Bread in a toaster slot must stay upright and away from a ribbon glowing at about 750 °C. Two of these parts, one on each side, lean on the slice. Four slots make eight a toaster, 120,000 a year.

Datum: pivot axis at z = 0, middle of the chamber at y = 0. The chamber's walls have inner faces at y = ±69, are 1 mm thick, and have 1.9 mm pivot holes. The pivot lies 15 mm from the slot's centre; the ribbon lies 8.3 mm behind the pivot.

A slice is up to 120 x 120 x 25 mm and as thin as 15 mm. Its foot stands at z = 2. The roof is at z = 128. A straight 1.6 mm wire is welded across the back at z = 84, where a spring pulls with 0.3 N. The part swings 3.8° inward from upright. It should shade the bread as little as possible.

Little shade and radiant heat call for thin stainless wire: 304, 1.6 mm, which also turns freely in the 1.9 mm holes. One length is bent flat on a wire bender, so pivots and grid are a single piece.

The wire forms three arches, 120 mm high, which support the tallest slice to within about 1 mm of its top. Six uprights stand 26.6 mm apart. Together they cover 9.6 mm of the 138 mm chamber, about 7%. Every bend has the same 3 mm radius, so the bender needs one tool.

The ends run out to y = ±75, 5 mm beyond the walls, and stay in their holes when the guard shifts endways. Upright, the inner face stands 14.2 mm from the slot's centre, clear of a 25 mm slice. At 3.8° the top has moved in by 8 mm, enough to reach a 15 mm slice.

The part in CadQuery (millimetres):

```python
"""Bread guard."""

import cadquery as cq

SLOT_L = 140
CAGE_L = SLOT_L - 2
GUARD_D = 1.6
GUARD_H = 120
GUARD_PITCH = 26.6
GUARD_R = 3
GUARD_END = CAGE_L / 2 + 6


def guard_path():
    """Path (y, z) of a guard's wire, from pivot to pivot."""
    ys = [(k - 2.5) * GUARD_PITCH for k in range(6)]
    path = cq.Workplane("YZ").moveTo(-GUARD_END, 0)
    for k, y in enumerate(ys):
        z0, z1 = (GUARD_H, 0) if k % 2 else (0, GUARD_H)
        r = -GUARD_R if k % 2 else GUARD_R
        path = (
            path.lineTo(y - GUARD_R, z0)
            .tangentArcPoint((y, z0 + r), relative=False)
            .lineTo(y, z1 - r)
            .tangentArcPoint((y + GUARD_R, z1), relative=False)
        )
    return path.lineTo(GUARD_END, 0).wire()


guard = (
    cq.Workplane("XZ", origin=(0, -GUARD_END, 0))
    .circle(GUARD_D / 2)
    .sweep(guard_path())
)

result = guard
```
